This part closes the sloping service hatch of a robot's elbow, over a motor and a moving loop of cable, and keeps coolant out with a gasket that is 0.8 mm thick when pressed. From the centre of the joint face, with the first number uphill, the housing's rim spans ±89 by ±58 mm, its opening -81 to 78 by ±52, and its M4 threads are at (-76, ±52.5), (-4, ±52.5) and (80, ±50); the cable loop's centreline rises 26 mm above the face between -31 and -8, and 14 mm at 52. The elbow swings between two arm prongs whose inner faces lie 67 mm to either side, and 3,000 arms are built a year.

The loop needs a hood, and 3,000 a year pays for a die, so the cover is die cast in A380 and painted, without machining.

The hood peaks 39 mm above the joint near -30, where the loop is highest, and slopes down to about 20 mm at the upper end. With a 2.8 mm wall this leaves about 6 mm over the loop's centreline at the tightest point. The sides lean 7° and the upper end 14°, so the casting leaves the die freely.

A rim 5 mm high presses the gasket and stays within ±58, 9 mm clear of the prongs. Four screws stand beside the hood in scallops open to the side, so a key reaches them straight; the upper two sit on a flat ledge in front of it. The screw holes are cast with 1° of draft, 4.5 mm at the narrow end.

The part in CadQuery (millimetres):

```python
"""Elbow cover."""

import math
import cadquery as cq


def grid(us, vs):
    return [(u, v) for u in us for v in vs]


def oblong(u0, u1, v0, v1, radius):
    return (
        cq.Sketch()
        .push([((u0 + u1) / 2, (v0 + v1) / 2)])
        .rect(u1 - u0, v1 - v0)
        .reset()
        .vertices()
        .fillet(radius)
    )


DIE_WALL = 2.5
DRAFT = 1
CORE_DRAFT = 3
RIM = 5.5  # from a cover's edge to its screws
RECESS_R = 4.5
CLEAR = {3: 3.4, 4: 4.5, 5: 5.5, 10: 11}
COVER_SEAT = 5
ELBOW_HALF = 58
HATCH = oblong(-89, 89, -ELBOW_HALF, ELBOW_HALF, 6)
HATCH_SCREWS = [*grid((-76, -4), (-52.5, 52.5)), *grid((80,), (-50, 50))]
HOOD_SIDE, HOOD_LEAN, HOOD_EDGE = [(-92, 0), (74, 0), (69, 19), (-31, 39)], 7, 8


def slope(angle):
    return math.tan(math.radians(angle))


def recesses(z, height, grow=0):
    """Scallops round the screws, open to the side, from z up. The rim is added after them, and the screw heads bear on its top."""
    near, far = 52.5, ELBOW_HALF + RIM
    sine = 1 / (far - near)  # the scallop widens by 1 on its way out
    cosine = math.sqrt(1 - sine**2)
    radius = RECESS_R + grow
    scallop = cq.Workplane("XY", origin=(0, 0, z))
    for offset, r in ((0, radius), (height, radius + height * slope(CORE_DRAFT))):
        s = r + 1
        scallop = (
            scallop.workplane(offset=offset)
            .moveTo(r * cosine, near - r * sine)
            .lineTo(s * cosine, far - s * sine)
            .threePointArc((0, far + s), (-s * cosine, far - s * sine))
            .lineTo(-r * cosine, near - r * sine)
            .threePointArc((0, near - r), (r * cosine, near - r * sine))
            .close()
        )
    scallop = scallop.loft(ruled=True)
    return (
        scallop.translate((-76, 0, 0))
        .union(scallop.translate((-4, 0, 0)))
        .mirror("XZ", union=True)
    )


def cored_holes(screws):
    height = COVER_SEAT + 2
    radius = CLEAR[4] / 2
    core = cq.Solid.makeCone(
        radius + height * slope(DRAFT), radius, height, cq.Vector(0, 0, -1)
    )
    return cq.Workplane("XY").pushPoints(screws).eachpoint(lambda at: core.moved(at))


def hood(inset):
    """The raised part of the elbow cover, or with inset the room in it."""
    side = (
        cq.Workplane("XZ")
        .polyline([(HOOD_SIDE[0][0] - 15, -10), (HOOD_SIDE[1][0] + 2, -10), *HOOD_SIDE[2:]])
        .close()
    )
    if inset:
        side = side.offset2D(-inset)
    half = ELBOW_HALF - 0.5 - inset
    top_half = half - 50 * slope(HOOD_LEAN)
    front = (
        cq.Workplane("YZ")
        .polyline([(-half, 0), (half, 0), (top_half, 50), (-top_half, 50)])
        .close()
        .extrude(100, both=True)
    )
    ends = (
        cq.Workplane("XY")
        .placeSketch(oblong(-87 + inset, 90 - inset, -70 + inset, 70 - inset, 12 - inset))
        .extrude(50, taper=CORE_DRAFT)
    )
    return (
        side.extrude(ELBOW_HALF, both=True)
        .intersect(front)
        .edges("not <Z")
        .fillet(HOOD_EDGE - inset)
        .intersect(ends)
    )


room = hood(DIE_WALL + 0.3).cut(recesses(-1, 45, DIE_WALL - 0.5))
rim = cq.Workplane("XY").placeSketch(HATCH).extrude(COVER_SEAT, taper=CORE_DRAFT)

result = (
    hood(0)
    .cut(recesses(COVER_SEAT - 1, 45))
    .union(rim)
    .cut(room)
    .cut(cored_holes(HATCH_SCREWS))
)
```
